Above a welding cell, a pair of long members joins four roof legs and carries a sliding fume hood. Each one fits between two legs 127 mm square whose facing sides are 3,708 mm apart, with its top level with theirs; from its left end, the hood's supports are welded underneath at 1,180 and 2,866 mm and bring up to 2 kN each, and lifting lugs stand on top with their holes 232 mm from either end. The roof of about 500 kg is lifted by four such lugs. Sag under the hood should stay below 3 mm so that it slides freely, and 40 pieces are needed a year.

Sag decides here, not strength. Treated as simply supported, the two 2 kN loads bend the beam with 2.15 kN·m at the left support.

I take S235 box section, 127 x 152.4 x 6.35 mm, set on edge. With 10.9 million mm⁴, its rounded corners allowed for, it sags about 1.4 mm under the hood and 0.3 mm more under its own 96 kg, and the stress from the hood is 2,150,000 / 143,200 = 15 N/mm². Welding to the legs stiffens it further. In lifting, the stiff roof can hang from two of its four lugs, but that is only 500 x 9.81 / 2 = 2.5 kN at each, close to the ends.

The 127 mm width equals the legs', so the sides lie flush and the ends can be welded all round. A closed section also resists twist when the hood pulls to one side.

Both ends are sawn square at 3,708 mm. Supports and lugs are welded on, so there are no holes to drill. The beam is coated with the finished frame.

CAD program (build123d, mm):

```python
"""Roof beam."""

import math
from collections import namedtuple
from build123d import *

X = Vector(1, 0, 0)
Y = Vector(0, 1, 0)
O = Vector(0, 0, 0)
CUT = Mode.SUBTRACT
WALL = 6.35
Tube = namedtuple("Tube", "w h wall")  # lying: across and up; standing: along x and along y
LEFT_WALL = -831.5
TOP_BEAM = Tube(127, 152.4, WALL)
ROOF_LEG = Tube(127, 127, WALL)
ROOF_X = (LEFT_WALL, 3003.5)


def outline(points):
    """A sketch through (x, y) points; a third number rounds that corner."""
    with BuildSketch(mode=Mode.PRIVATE) as sketch:
        flat = [p[:2] for p in points]
        clockwise = sum(a[0] * b[1] - a[1] * b[0] for a, b in zip(flat, flat[1:] + flat[:1])) < 0
        Polygon(*(flat[::-1] if clockwise else flat), align=None)
        for x, y, radius in (p for p in points if len(p) > 2):
            fillet(sketch.vertices().sort_by_distance((x, y, 0))[0], radius)
    return sketch.sketch


def rectangle(x0, x1, y0, y1, radius=0):
    return [(x, y, radius) if radius else (x, y) for x, y in ((x0, y0), (x1, y0), (x1, y1), (x0, y1))]


def centred(width, height, radius=0):
    return rectangle(-width / 2, width / 2, -height / 2, height / 2, radius)


def prism(points, z0, z1, on=Plane.XY, mode=Mode.ADD):
    sketch = outline(points) if isinstance(points, list) else points
    return extrude(on.offset(z0) * sketch, z1 - z0, dir=on.z_dir, mode=mode)


def member(size, way, length, start=0, end=0, on=None):
    """A length of box section from the origin. start and end mitre it about its h direction, or about w if given as (angle,)."""
    on = on or {(1, 0, 0): Plane.YZ, (0, 1, 0): Plane(O, -X, Y), (0, 0, 1): Plane.XY}[tuple(way)]
    spare = max(size.w, size.h)
    prism(centred(size.w, size.h, 2 * size.wall), -spare, length + spare, on)
    prism(centred(size.w - 2 * size.wall, size.h - 2 * size.wall, size.wall), -spare, length + spare, on, CUT)
    for z, angle, keep in ((0, start, Keep.TOP), (length, end, Keep.BOTTOM)):
        across, angle = (on.y_dir, angle[0]) if isinstance(angle, tuple) else (on.x_dir, angle)
        split(bisect_by=Plane(on.z_dir * z, z_dir=on.z_dir - across * math.tan(math.radians(angle))), keep=keep)


with BuildPart() as beam:
    member(TOP_BEAM, X, ROOF_X[1] - ROOF_X[0] - ROOF_LEG.w)

result = beam.part
```
